An android's silicone face, 2.2 mm thick, is stretched over this front half of her head; a cap behind takes over 74 mm behind the datum, the midpoint between the eyes. The eyes are 63 mm apart, with lids turning on spheres of 14.6 mm radius. The part is held by M3 threads in a head plate, 25 mm to each side, 20 mm back and 33 mm down, and by a nylon bracket on the centreline, 4 mm back and 56 mm up. The jaw swings 15° about an axis 60 mm back and 33 mm down. Cords in nine liners, 1.2 mm thick and plugged into this part by flanged ferrules, pull the skin with up to 33 N at x ±12.5, ±25 and ±41, about 29 mm up, and at ±31 and ±37, 53 and 66 mm down. Five a year.

A face-shaped wall with nine small cord guides, at several angles, suits powder printing: PA12, 2 mm thick, no mould and no added brackets.

The outside follows the inside of the skin but is 0.1 mm larger, so the silicone sits under slight tension. Nose and lips are left to the skin.

One window, 98 × 35 mm, clears both lid spheres by almost 3 mm at the sides. Others open the mouth and the brows, so that the cords can reach the skin. At the windows' edges stand lugs 4.6 mm across and 4 mm long, bored 1.5 mm. Each holds a liner's end by its ferrule. Eight point their cord at the place where it pulls; the one on the centreline faces forward, and its two cords turn about 75° at its mouth to reach x ±12.5.

The two cheek lugs, at x ±43, carry the most. Each liner pushes its lug with the cord's 33 N, 5 mm to the side of the lug's foot in the wall: 165 N mm. A round foot 3.4 mm thick, as under the other lugs, would bear 43 MPa, where PA12 breaks at about 48 MPa. So each of these two stands on a web as long as the lug, 4 mm, and 10 mm wide, with its whole end sunk in the wall; that brings the stress down to about 6 MPa. The width spares the wall: even if its 2 mm bent on one side of the web only, and over no more than the web's width, it would bear about 25 MPa, where a web 6 mm wide would leave 41 MPa.

The lower edge is cut along the line of the jaw to let it swing. The three screws enter from the front through sunk wells with 3 mm floors, so the skin hides them.

The part in CadQuery (millimetres):

```python
"""Skull."""

import math
import cadquery as cq

EYE_Z = 58
SIDES = {1: "left", -1: "right"}
Y, Z = cq.Vector(0, 1, 0), cq.Vector(0, 0, 1)


def sin(a):
    return math.sin(math.radians(a))


def cos(a):
    return math.cos(math.radians(a))


def panel(u0, u1, v0, v1, r, end):
    """A block with rounded corners, over x and z, from y = -40 to the end."""
    return (
        cq.Workplane("XZ", origin=((u0 + u1) / 2, end, (v0 + v1) / 2))
        .rect(u1 - u0, v1 - v0)
        .extrude(end + 40)
        .edges("|Y")
        .fillet(r)
    )


def boss(at, along, d, length):
    return cq.Workplane(cq.Plane(origin=at, normal=along)).circle(d / 2).extrude(length)


CLEAR = {2: 2.4, 2.5: 2.9, 3: 3.4, 4: 4.5, 5: 5.5, 6: 6.6, 8: 9, 10: 11}
HEAD_D = {2: 3.8, 2.5: 4.5, 3: 5.5, 4: 7, 5: 8.5, 6: 10, 8: 13}


def row_at(rows, x):
    """The row at x, on curves that pass through the given rows and never overshoot them."""
    rows = rows if rows[0][0] < rows[-1][0] else rows[::-1]
    k = min(max(sum(r[0] <= x for r in rows) - 1, 0), len(rows) - 2)
    h = rows[k + 1][0] - rows[k][0]
    t = min(max((x - rows[k][0]) / h, 0), 1)

    def slope(j, i):
        p, q = ((rows[n + 1][i] - rows[n][i]) / (rows[n + 1][0] - rows[n][0]) for n in (max(j - 1, 0), min(j, len(rows) - 2)))
        return 2 * p * q / (p + q) if p * q > 0 else 0

    return [(1 + 2 * t) * (1 - t) ** 2 * rows[k][i] + t * (1 - t) ** 2 * h * slope(k, i) + t * t * (3 - 2 * t) * rows[k + 1][i] + t * t * (t - 1) * h * slope(k + 1, i) for i in range(1, len(rows[0]))]


def steps(*marks):
    """Values from mark to mark: start, count, next, count, next ..."""
    return [a + (b - a) * k / n for a, n, b in zip(marks[::2], marks[1::2], marks[2::2]) for k in range(n)] + [marks[-1]]


def around(*marks):
    """Angles all round, from the back over the right side to the front and on, given for one side."""
    half = steps(*marks)
    return [-a for a in half[:0:-1]] + half[:-1]


def oval(a, wide, front, back, n, middle):
    """The point of a section at angle a from the front. n: 2 is an ellipse, 3 is fuller."""
    r = (abs(sin(a)) ** n + abs(cos(a)) ** n) ** (-1 / n)
    return wide * r * sin(a), middle - r * cos(a) * (middle - front if cos(a) > 0 else back - middle)


def bump(u, v=0):
    return math.exp(-u * u - v * v)


def ramp(x, start, end):
    t = min(max((x - start) / (end - start), 0), 1)
    return t * t * (3 - 2 * t)


def swell(rings, by):
    """Rings moved out along the surface's normal. Rings run counter-clockwise about the way they follow each other."""
    last = len(rings) - 1
    return [[p + ((ring[(j + 1) % len(ring)] - p).normalized() + (p - ring[j - 1]).normalized()).cross(rings[min(i + 1, last)][j] - rings[max(i - 1, 0)][j]).normalized() * by for j, p in enumerate(ring)] for i, ring in enumerate(rings)]


def hoop(ring):
    return cq.Edge.makeSpline(ring, periodic=True, parameters=list(range(len(ring) + 1)))


def lofted(rings):
    """A solid through rings; the first and the last are flat."""
    return cq.Workplane(obj=cq.Solid.makeLoft([cq.Wire.assembleEdges([hoop(r)]) for r in rings]))


SKIN = 2.2
SKULL = 2
STRETCH = 0.1
HEAD_ROWS = [  # z, half width, front, back, fullness in front, widest at
    (-128, 46, 30, 124, 2, 77), (-124, 46, 30, 124, 2, 77), (-118, 46, 27, 124, 2, 77), (-113, 46, 18, 124, 1.85, 76), (-110, 46, 2, 124, 1.65, 75), (-106, 48.5, -11, 124, 1.62, 72), (-100, 51, -17.5, 124, 1.66, 69),
    (-92, 53, -19.5, 125, 1.76, 65), (-80, 56.5, -21, 126, 1.9, 59), (-66, 60.5, -24.5, 129, 2.05, 55), (-54, 63.5, -24.5, 132, 2.2, 52), (-40, 66, -22, 137, 2.5, 48), (-20, 69, -20.5, 146, 2.75, 50),
    (0, 69.5, -20, 153, 2.7, 55), (20, 70, -22.5, 156, 2.65, 60), (40, 71, -21.5, 156, 2.55, 64), (60, 68.5, -17, 152, 2.4, 67), (80, 60, -6, 142, 2.25, 68), (95, 46, 11, 126, 2.1, 68), (104, 30, 30, 106, 2, 68), (108, 15, 49, 87, 2, 68),
]
JAW_LINE = [(-20, -112), (10, -105), (35, -92), (55, -73), (68, -48), (110, -40)]  # y, z
SKULL_ANGLES = around(0, 9, 42, 5, 70, 7, 180)
SKULL_HEIGHTS = steps(-128, 2, -117, 5, -106, 4, -88, 10, -25, 8, 25, 5, 80, 3, 100, 2, 106)


def head_point(a, z):
    wide, front, back, n, middle = row_at(HEAD_ROWS, z)
    x, y = oval(a, wide, front, back, n if abs(a) < 90 else 2.1, middle)
    under_jaw = ramp(row_at(JAW_LINE, y)[0] - z, -6, 12) * ramp(z, -122, -98) * ramp(y, 112, 70)
    return cq.Vector(x * (1 - 0.1 * under_jaw), y, z)


def bone_relief(x, z):
    """How far the face stands forward of the plain head: eye sockets, cheeks and chin."""
    x = abs(x)
    sockets = 7.5 * bump((x - 19) / 8.5, z / 10.5) + 6 * bump((x - 44) / 11, z / 10) + 1.5 * bump((x - 31) / 14, (z + 1) / 12)
    return 3 * bump((x - 38) / 17, (z + 30) / 17) + 3.5 * bump(x / 17, (z + 96) / 9) - sockets


def face_point(a, z):
    p = head_point(a, z)
    if abs(a) >= 90:
        return p
    return cq.Vector(p.x, p.y - bone_relief(p.x, z) * ramp(abs(a), 88, 55), z)


def under_skin(depth):
    """The head without nose and lips, at a depth under the skin."""
    rings = swell([[face_point(a, z) for a in SKULL_ANGLES] for z in SKULL_HEIGHTS], -depth)
    for k, z in ((0, SKULL_HEIGHTS[0] - depth), (-1, SKULL_HEIGHTS[-1] - depth)):
        rings[k] = [cq.Vector(p.x, p.y, z) for p in rings[k]]
    return lofted(rings)


HEAD_PLATE_Z = 22
HEAD_PLATE_T = 6
PLATE_Z = HEAD_PLATE_Z - EYE_Z
PLATE_FRONT = 20
SKULL_SCREW_X = 25
BROW_SCREW_Z = 56
LINER_STOP_L = 4
CHEEK_WEB_W = 10  # the cheeks' lugs take 33 N each, so they stand on webs, wide enough to spare the wall
BROW_WINDOW = (1.5, 49, 21, 43)
MOUTH_WINDOW = (-45, 45, -70, -39.5)
LINER_STOPS = {  # lugs of the skull for the liners' front ends: the mouth that faces the skin anchor, the way on from it, the lug's foot
    "brows lift": [((s * x, y, 45), Z, (s * (x + 0.5), y - 2.5, 47)) for x, y in ((24, -12.5), (39, -5.5)) for s in SIDES],
    "brows knit": [((0, -14, 28), Y, (0, -18.5, 35))],
    "lips widen": [((s * 41.5, 5.5, -64.5), cq.Vector(s, 3, 0).normalized(), (s * 50, 6, -53)) for s in SIDES],
    **{f"{side} cheek": [((s * 43, -2.5, -38), cq.Vector(s * 2, 2, 3).normalized(), (s * 48, -4.5, -37))] for s, side in SIDES.items()},  # up and outward, along the skin
}
WELL_FLOOR = 3


def skull_wells(d, length, floor=0):
    """Cylinders towards the front, at the three sunk screws, from a height over where their floors bear."""
    low = (
        cq.Workplane("XZ", origin=(0, PLATE_FRONT - floor, PLATE_Z + HEAD_PLATE_T / 2))
        .pushPoints([(s * SKULL_SCREW_X, 0) for s in SIDES])
        .circle(d / 2)
        .extrude(length)
    )
    brow = cq.Workplane("XZ", origin=(0, 4 - floor, BROW_SCREW_Z)).circle(d / 2).extrude(length)
    return low.union(brow)


SKULL_SEAM = 74


def make_skull():
    # a shell between two forms, inside a region, with sunk screws
    outer, inner = under_skin(SKIN - STRETCH), under_skin(SKIN - STRETCH + SKULL)
    keep = cq.Workplane("XY", origin=(-90, -50, -58)).box(180, SKULL_SEAM - 0.2 + 50, 178, centered=False)
    skull = (
        skull_wells(HEAD_D[3] + 4.5, 200)
        .intersect(outer)
        .union(outer.cut(inner))
        .intersect(keep)
        .cut(skull_wells(CLEAR[3], WELL_FLOOR))
        .cut(skull_wells(HEAD_D[3] + 1.5, 200, WELL_FLOOR))
    )

    # follows the line of the jaw
    jaw = (
        cq.Workplane("YZ", origin=(-90, 0, 0))
        .polyline([(10, -60), (80, -60), (80, -30), (62, -36), (44, -58), (10, -59)])
        .close()
        .extrude(180)
        .edges(cq.selectors.BoxSelector((-1, 40, -59), (1, 65, -35)))
        .fillet(20)
    )
    skull = skull.cut(jaw)

    skull = skull.cut(panel(-49, 49, -17, 18, 12, 22))
    skull = skull.cut(panel(*MOUTH_WINDOW, 5, 10))
    for s in SIDES:
        skull = skull.cut(panel(*sorted(s * x for x in BROW_WINDOW[:2]), *BROW_WINDOW[2:], 3, 10))

    for axis, at, along, foot in [(axis, *stop) for axis, stops in LINER_STOPS.items() for stop in stops]:
        at = cq.Vector(*at)
        middle = at + along * (LINER_STOP_L / 2)
        reach = cq.Vector(*foot) - middle
        skull = skull.union(boss(at, along, 4.6, LINER_STOP_L))
        if "cheek" in axis:  # a web from the lug's axis into the wall
            across = reach.cross(along)  # its length is the foot's distance from the axis
            web = cq.Workplane(cq.Plane(origin=at, xDir=across.normalized(), normal=along)).box(
                CHEEK_WEB_W, across.Length, LINER_STOP_L, centered=(True, False, False)
            )
            skull = skull.union(web)
        else:
            skull = skull.union(boss(middle, reach, 3.4, reach.Length))
        skull = skull.cut(boss(at - along, along, 1.5, LINER_STOP_L + 2))
    return skull


result = make_skull()
```
